A robot's knee is worked from the hip by a crank. The link between crank pin and shin is to be designed.

1. The two pins are parallel and 400 mm apart. On each runs a bought bush, 15 × 17 × 10 mm, which is pressed into the link.
2. The link pushes and pulls with up to 19.6 kN.
3. At the crank, a post comes within 6.9 mm of the line between the pins, about 31 mm from the pin. At the shin, the knee pin's collar comes within 8.5 mm, also about 31 mm from its pin. At the knee's hard stops, 2° and 5° beyond its range, the post comes 1.1 mm nearer and the collar 2.7 mm.
4. Across, there is 10.3 mm of room for the first 81 mm from the crank pin and the last 47 mm before the shin pin. Between these there is 24 mm.
5. It swings with the thigh, so mass counts.
6. It works in dry air inside a closed leg. 100 are made a year.

Buckling decides the material. The middle section below holds π² × 205,000 × 2,870 / 400² = 36 kN in steel; the thinner ends take some of that away. In aluminium it would hold 13 kN, less than the 19.6 kN load. So the rod is pre-hardened 42CrMo4, milled from flat bar with both eyes reamed in one set-up to keep them parallel.

The ends are 10 mm thick to suit the bushes and the narrow room. Beside each eye the shank narrows to 9 mm, which clears the post by 2.4 mm and the collar by 4 mm, and both by over 1 mm at the hard stops. It is 13.5 mm wide from 62 to 338 mm, and swells to 17 mm thick from 83 to 352 mm. With the knee bent to its hard stop, the end of the swelling clears the shin by 1 mm; 2 mm longer, it would run 0.5 mm into it. Left 10 mm thick, it could buckle sideways at 14 kN.

Flutes 6.5 mm wide on both faces leave a 2 mm web. They save mass and leave both bending directions about equally stiff.

The 24 mm eyes are the weakest in tension: 19,600 / (7 × 10) = 280 MPa.

The part in FreeCAD (millimetres):

```python
"""Knee rod. It swells between its eyes, so that the drive's peak torque doesn't buckle it."""

import math
import FreeCAD as App
import Part
from FreeCAD import Vector

THIGH = 400
span = THIGH
bore, thick = 17, 10
eye = 24
neck, wide, reach, hollow = 9, 13.5, 32, 30
start, end, rise, flute, web = 83, 352, 3.5, 6.5, 2
ROD_TAPER = 62


def polar(radius, angle, centre=(0, 0)):
    return Vector(centre[0] + radius * math.cos(math.radians(angle)), centre[1] + radius * math.sin(math.radians(angle)), 0)


def belt(*circles):
    """The outline of a belt laid anticlockwise round circles (x, y, radius); a negative radius is a hollow."""
    normals = []
    for (x0, y0, r0), (x1, y1, r1) in zip(circles, circles[1:] + circles[:1]):
        normals.append(math.degrees(math.atan2(y1 - y0, x1 - x0) - math.acos((r0 - r1) / math.hypot(x1 - x0, y1 - y0))))
    corners = []
    for k, (x, y, r) in enumerate(circles):
        sweep = (normals[k] - normals[k - 1]) % (360 if r > 0 else -360)
        corners.append([polar(r, normals[k - 1] + sweep * part, (x, y)) for part in (0, 0.5, 1)])
    edges = []
    for here, after in zip(corners, corners[1:] + corners[:1]):
        edges.append(Part.Arc(*here).toShape())
        edges.append(Part.LineSegment(here[-1], after[0]).toShape())
    return Part.Face(Part.Wire(edges))


def pad(sketch, start, end):
    """Extrudes a sketch along z."""
    return sketch.translated(Vector(0, 0, start)).extrude(Vector(0, 0, end - start))


taper = [(reach, neck / 2 + hollow, -hollow), (ROD_TAPER, wide / 2 - 40, 40)]
flank = taper + [(span - x, y, r) for x, y, r in reversed(taper)]
plan = belt((0, 0, eye / 2), *[(x, -y, r) for x, y, r in flank], (span, 0, eye / 2), *reversed(flank))

# Side view: a flat bar with a thicker belly
bar = Part.makeBox(span + 2 * eye, 2 * wide, thick, Vector(-eye, -wide, 0))
belly = Part.makeBox(end - start, 2 * wide, thick + 2 * rise, Vector(start, -wide, -rise))
rod = pad(plan, -rise, thick + rise).common(bar.fuse(belly).removeSplitter())

# Eyes
for x in (0, span):
    rod = rod.cut(Part.makeCylinder(bore / 2, thick, Vector(x, 0, 0)))

# Flutes on both faces, with a web between them
groove = belt((start + 8, 0, flute / 2), (end - 8, 0, flute / 2))
for face in (1, -1):
    rod = rod.cut(pad(groove, (thick + face * web) / 2, thick / 2 + face * (thick / 2 + rise)))

result = rod.removeSplitter()
Part.show(result)
```
